Design the body in which the last two axes of a welding robot cross at right angles. The crossing is the datum: the bend axis runs left to right, the roll axis points down.

It swings between fork cheeks 74 mm apart, whose bosses reach 49 mm from the bend axis; beyond them the fork leaves 84 mm. On the right sits a reducer, 79 mm across and 17 thick, its seat 19 mm from the datum. Below sits a second one, its seat 72 mm down. Both have a 60 mm pilot and twelve M3 on a 70 mm circle, the nearest 15° off the other axis.

Two bearing cartridges with 34 mm spigots enter on the axes, against faces 36 mm to the left and 42 mm down, each held by four M3 on a 43 mm circle, at 45°. The lower one has a 54 mm flange. They carry mitre gears 32.1 mm across, which mesh at the datum.

The gears share grease with the right reducer; the lower reducer has its own. Both rooms must be refillable. A 4 mm service pin finds each axis's home: it enters the left face 40 mm behind the bend axis, and the lower reducer's seat 35 mm ahead of the roll axis. The tool loads the body with 11 N m. It hangs at the far end of the arm, so keep it light. 800 a year.

The load is small and the weight hangs at full reach, so the body is aluminium. A356-T6 in sand gives the crossed barrels at 800 a year, cast solid, with only faces, pockets and bores to cut; a milled block would be mostly chips.

The barrel round the bend axis is 91 mm across and 72 wide, which leaves 1 mm to each cheek. The right reducer sinks into an 80 mm pocket, so the wall round it is 5.5 mm. Underneath it is thinner: only 2 mm parts the pocket from the 56 mm bore below, and the reducer's seat from the roll axis's 34 mm bore.

Two 34 mm bores meet at the crossing. They locate the cartridges and also let the 32.1 mm gears in, so the body needs no lid. Below, a 56 mm bore makes room for the cartridge's flange.

The right reducer gets only ten of its twelve screws: the two lowest would break into the roll axis's bore. Each grease room has two M5 ports, one to fill and one to let the old grease out. The seats on both axes are bored in one set-up, since the gear mesh depends on how the axes cross, and the bearings on the alignment of the bend axis's two seats.

CAD program (build123d, mm):

```python
"""Wrist body. The origin is the crossing of the axes: x forward, y left, z up. J5 is the bend axis, J6 the roll axis."""

import math
from collections import namedtuple
from functools import cache
from build123d import *

Holes = namedtuple("Holes", "side at points d depth kind frame pitch", defaults=["drill", Location(), None])
Seat = namedtuple("Seat", "side at floor d centre lead", defaults=[(0, 0), 0.5])  # a round pocket with a lead-in chamfer
Pad = namedtuple("Pad", "side at shape over", defaults=[12])  # all within the outline is milled away, from "over" above down to the face
Back = namedtuple("Back", "side at inner outer over", defaults=[5])  # the back of a round flange, faced for its screw heads


def ring(pcd, count, start=0, centre=(0, 0)):
    """Points evenly spaced on a bolt circle."""
    return [polar(pcd / 2, start + k * 360 / count, centre) for k in range(count)]


def polar(r, angle, centre=(0, 0)):
    return centre[0] + r * math.cos(math.radians(angle)), centre[1] + r * math.sin(math.radians(angle))


def rounded(*corners):
    """The outline of a polygon whose corners (u, v, r) are rounded."""
    circles = []
    for before, (u, v, r), after in zip(corners[-1:] + corners, corners, corners[1:] + corners[:1]):
        a, b = (Vector(p[0] - u, p[1] - v).normalized() for p in (before, after))
        centre = Vector(u, v) + (a + b) * (r / abs(a.cross(b).Z))
        circles.append((centre.X, centre.Y, math.copysign(r, b.cross(a).Z)))
    return circles


def oblong(u0, u1, v0, v1, r):
    return rounded((u0, v0, r), (u1, v0, r), (u1, v1, r), (u0, v1, r))


def disc(d, centre=(0, 0)):
    return [(*centre, d / 2)]


def inset(shape, by):
    return [(u, v, r - by) for u, v, r in shape]


DRAFT = 1.5
STOCK = 3
PITCH = {3: 0.5, 4: 0.7, 5: 0.8, 6: 1, 8: 1.25, 10: 1.5, 12: 1.75, 16: 2}
WRIST_ZERO_PIN = 4
WAYS = {"+X": (1, 0, 0), "-X": (-1, 0, 0), "+Y": (0, 1, 0), "-Y": (0, -1, 0), "+Z": (0, 0, 1), "-Z": (0, 0, -1)}
FORK_R = 46
CHEEK_Y = 37
CHEEK_BAY_Y = 47
J5_ZERO = Holes("+Y", CHEEK_BAY_Y + 4, [(-40, 0)], WRIST_ZERO_PIN, 16, "ream")
WRIST_HALF, WRIST_R, J6_HOUSING_R, J6_SEAT_Z = 36, 45.5, 40, -72
FLAT_D = 79
FLAT_OUT_Z = 18
FLAT_PILOT = 60
FLAT_PCD = 70
J5_SEAT_Y = FLAT_OUT_Z - CHEEK_Y
CARTRIDGE_SPIGOT, BEVEL_SPACER = 34, 6  # the J6 cartridge stands further out by a spacer, to clear the J5 unit
J5_CASE_SCREWS = Holes("-Y", J5_SEAT_Y, ring(FLAT_PCD, 12, 15)[:8] + ring(FLAT_PCD, 12, 15)[10:], 3, 8, "tap")
J6_CASE_SCREWS = Holes("-Z", J6_SEAT_Z, ring(FLAT_PCD, 12, 15), 3, 8, "tap")
CROSS_CARTRIDGE_SCREWS = Holes("+Y", WRIST_HALF, ring(43, 4, 45), 3, 8, "tap")
J6_CARTRIDGE_SCREWS = CROSS_CARTRIDGE_SCREWS._replace(side="-Z", at=-WRIST_HALF - BEVEL_SPACER)
J6_ZERO = Holes("-Z", J6_SEAT_Z, [(FLAT_PCD / 2, 0)], WRIST_ZERO_PIN, 8, "ream")  # the service pin comes up through the lower reducer's case when J6 is at home
WRIST_PORTS = [Holes("+X", r, [point], 5, 6.5, "tap", turn) for r, point, turn in (
    (WRIST_R, (11.5, 0), Rot(0, 35, 0)), (WRIST_R, (0, 0), Rot(0, 180, 0)), (J6_HOUSING_R, (0, -63), Rot(0, 0, 90)), (J6_HOUSING_R, (0, -63), Rot(0, 0, 210)))]
GREASE_WAYS = [port._replace(d=4.2, depth=depth, kind="drill") for port, depth in zip(WRIST_PORTS, (30, 30, 14, 14))]
WRIST_CUTS = [
    Pad("-Y", -WRIST_HALF, disc(2 * FORK_R + 4), 10), Pad("+Y", WRIST_HALF, disc(2 * FORK_R + 4), 10),
    Seat("-Y", -WRIST_HALF, J5_SEAT_Y, FLAT_D + 1), Seat("-Y", J5_SEAT_Y, J5_SEAT_Y + 6, FLAT_PILOT), Seat("+Y", WRIST_HALF, J5_SEAT_Y + 5, CARTRIDGE_SPIGOT),
    Pad("-Z", J6_SEAT_Z, disc(100), 6), Seat("-Z", J6_SEAT_Z, J6_SEAT_Z + 3, FLAT_PILOT), Seat("-Z", J6_SEAT_Z + 3, J6_CARTRIDGE_SCREWS.at, 56, lead=0),
    Seat("-Z", J6_CARTRIDGE_SCREWS.at, 0, CARTRIDGE_SPIGOT), J5_CASE_SCREWS, J6_CASE_SCREWS, CROSS_CARTRIDGE_SCREWS, J6_CARTRIDGE_SCREWS,
    J5_ZERO._replace(at=WRIST_HALF, depth=8), J6_ZERO, *WRIST_PORTS, *GREASE_WAYS]


def spot(axis, at, point=(0, 0)):
    """The point (u, v) in the plane across an axis."""
    place = list(point[:2])
    place.insert("XYZ".index(axis[-1]), at)
    return Vector(*place)


def facing(side, at, point=(0, 0)):
    """A place whose z looks toward side and whose x runs along u."""
    return Plane(spot(side, at, point), x_dir=spot(side, 0, (1, 0)), z_dir=WAYS[side]).location


def mouths(holes, lift=0):
    return [holes.frame * facing(holes.side, holes.at, p) * Pos(0, 0, lift) for p in holes.points]


def arcs(shape):
    """For each circle of an outline: where its arc begins, its middle and its end."""
    headings = []
    for (u, v, r), (p, q, s) in zip(shape, shape[1:] + shape[:1]):
        headings.append(math.degrees(math.atan2(q - v, p - u) + math.asin((r - s) / math.hypot(p - u, q - v))))
    out = []
    for (u, v, r), enter, leave in zip(shape, headings[-1:] + headings, headings):
        turn = (leave - enter) % 360 if r > 0 else -((enter - leave) % 360)
        out.append([polar(r, enter + turn * k / 2 - 90, (u, v)) for k in range(3)])
    return out


def wire(shape, axis="Z", at=0):
    if len(shape) == 1:
        return Wire([Edge.make_circle(shape[0][2], Plane(facing("+" + axis[-1], at, shape[0]) * Rot(0, 0, 180)))])
    bows = [[spot(axis, at, p) for p in bow] for bow in arcs(shape)]
    return Wire([e for bow, after in zip(bows, bows[1:] + bows[:1]) for e in (Edge.make_three_point_arc(*bow), Edge.make_line(bow[2], after[0]))])


def sketch(shape, axis="Z", at=0):
    return Face(wire(shape, axis, at))


def edges_at(solid, axis, at):
    k = "XYZ".index(axis)
    return [e for e in solid.edges() if all(abs(tuple(e @ t)[k] - at) < 1e-3 for t in (0, 0.3, 0.7))]


def prism(shape, axis, start, end, edge=0):
    """An outline extruded along an axis, with both ends rounded by edge."""
    solid = Solid.extrude(sketch(shape, axis, start), spot(axis, end - start))
    return solid.fillet(edge, edges_at(solid, axis, start) + edges_at(solid, axis, end)) if edge else solid


def drawn(shape, axis, parting, *ends, draft=DRAFT):
    """An outline drawn from the parting to each end (at, edge radius), with draft."""
    levels = sorted([parting, *(at for at, _ in ends)])
    solid = Solid.make_loft([wire(inset(shape, abs(at - parting) * math.tan(math.radians(draft))), axis, at) for at in levels], ruled=True)
    for at, edge in ends:
        if edge:
            solid = solid.fillet(edge, edges_at(solid, axis, at))
    return solid


def spun(axis, centre, *corners):
    """A solid of revolution through corners (radius, place on the axis, rounding); it is closed along the axis."""
    points = [(0, corners[0][1]), *(c[:2] for c in corners), (0, corners[-1][1])]
    face = Face(Wire.make_polygon([(0, r, z) for r, z in points]))
    for r, z, *edge in corners:
        if edge:
            face = face.fillet_2d(edge[0], [face.vertices().sort_by_distance((0, r, z))[0]])
    return Solid.revolve(face, 360, Axis.Z).moved(facing("+" + axis, 0, centre))


def pitch_of(holes):
    return holes.pitch or PITCH[holes.d]


def tap_drill(holes):
    return round(holes.d - pitch_of(holes) + 0.001, 1)


def drilled_depth(holes):
    return holes.depth + 2.5 * pitch_of(holes) if holes.kind == "tap" else holes.depth


def cutters(feature):
    """What a machined feature takes away."""
    if isinstance(feature, Pad):
        return [prism(feature.shape, feature.side[1], feature.at, feature.at + feature.over * sum(WAYS[feature.side]))]
    if isinstance(feature, Back):
        outer, inner = (cutters(Pad(feature.side, feature.at, disc(d), feature.over))[0] for d in (feature.outer + 2, feature.inner))
        return [outer - inner]
    r = feature.d / 2
    if isinstance(feature, Seat):
        mouth = [(r + feature.lead, 0), (r, -feature.lead)] if feature.lead else [(r, 0)]
        return [spun("Z", (0, 0), *mouth, (r, -abs(feature.at - feature.floor))).moved(facing(feature.side, feature.at, feature.centre))]
    steps = [(r, 0), (r, -feature.depth)]
    if feature.kind == "tap":
        steps += [(tap_drill(feature) / 2, -feature.depth), (tap_drill(feature) / 2, -drilled_depth(feature))]
    if feature.kind in ("tap", "drill", "ream"):
        steps.append((0.05, steps[-1][1] - 0.6 * steps[-1][0]))  # the drill's point
    hole = spun("Z", (0, 0), *steps)
    return [hole.moved(place) for place in mouths(feature)]


def machine(*features):
    for feature in features:
        add(cutters(feature), mode=Mode.SUBTRACT, clean=False)


@cache
def wrist_outer():
    with BuildPart() as wrist:
        add(prism(disc(2 * WRIST_R), "Y", -60, 60))
        add(drawn(oblong(-WRIST_HALF - STOCK, WRIST_HALF + STOCK, -60, 60, 4), "X", 0, (-60, 0), (60, 0)), mode=Mode.INTERSECT)  # the faces have draft until they are milled
        add(spun("Z", (0, 0), (J6_HOUSING_R, J6_SEAT_Z - STOCK), (J6_HOUSING_R, -57, 6), (35, -49, 6), (35, 0)))
    return wrist.part


with BuildPart() as wrist:
    add(wrist_outer())
    machine(*WRIST_CUTS)

result = wrist.part
```
